The upper cage of a machine cabinet has a post on each side that a door hangs on.

- It stands between two level rails of 30 mm square steel tube. Their facing sides are 903.5 mm apart, and all joints are welded.
- Its outer face is flush with the rails' faces, for the door's seal.
- Door: about 10 kg, 583 mm wide. Its two hinge lugs are welded to the post 135 and 850 mm above the lower rail.
- Someone may lean on the open door's edge with 200 N.
- Cable supports and panel catches are welded on later, wherever they are needed.
- Indoors, painted with the cage. 80 a year.

I use the rails' own size, 30 × 30 mm tube with a 2 mm wall, in S235. The faces are then flush without any packing, and lugs and catches can be welded anywhere. It is sawn square to 903.5 mm and needs nothing else. Both ends butt against the rails, which close them, so no plugs are needed.

The wall follows from welding more than from load. Leaning with 200 N at 0.58 m gives 116 N m, and the door's own 10 kg at 0.29 m adds 28 N m. Over the 715 mm between the hinges that is 200 N at each. Near the lower hinge the post bends with less than 28 N m. With I = 27,200 mm⁴, the rounded corners allowed for, the stress stays near 15 MPa. A thinner wall would carry that too, but it burns through more easily under the many small welds.

CAD program (OpenSCAD, mm):

```openscad
// Upper post.

$fn = 96;

HEIGHT = 1800;
SHEET = 1.5;
WAIST_Z = 850;
TUBE = 30;
TUBE_WALL = 2;
WAIST_TOP = WAIST_Z + TUBE / 2;
TOP_RAIL_Z = HEIGHT - SHEET - TUBE / 2;
eps = 0.01;

// Rectangle with corner radius r.
module pad(size, r) {
    offset(r = r)
        square([size[0] - 2 * r, size[1] - 2 * r], center = true);
}

module box_tube(size, wall, length) {
    difference() {
        linear_extrude(height = length)
            pad(size, 2 * wall);
        translate([0, 0, -eps])
            linear_extrude(height = length + 2 * eps)
                pad([size[0] - 2 * wall, size[1] - 2 * wall], wall);
    }
}

box_tube([TUBE, TUBE], TUBE_WALL, TOP_RAIL_Z - TUBE / 2 - WAIST_TOP);
```
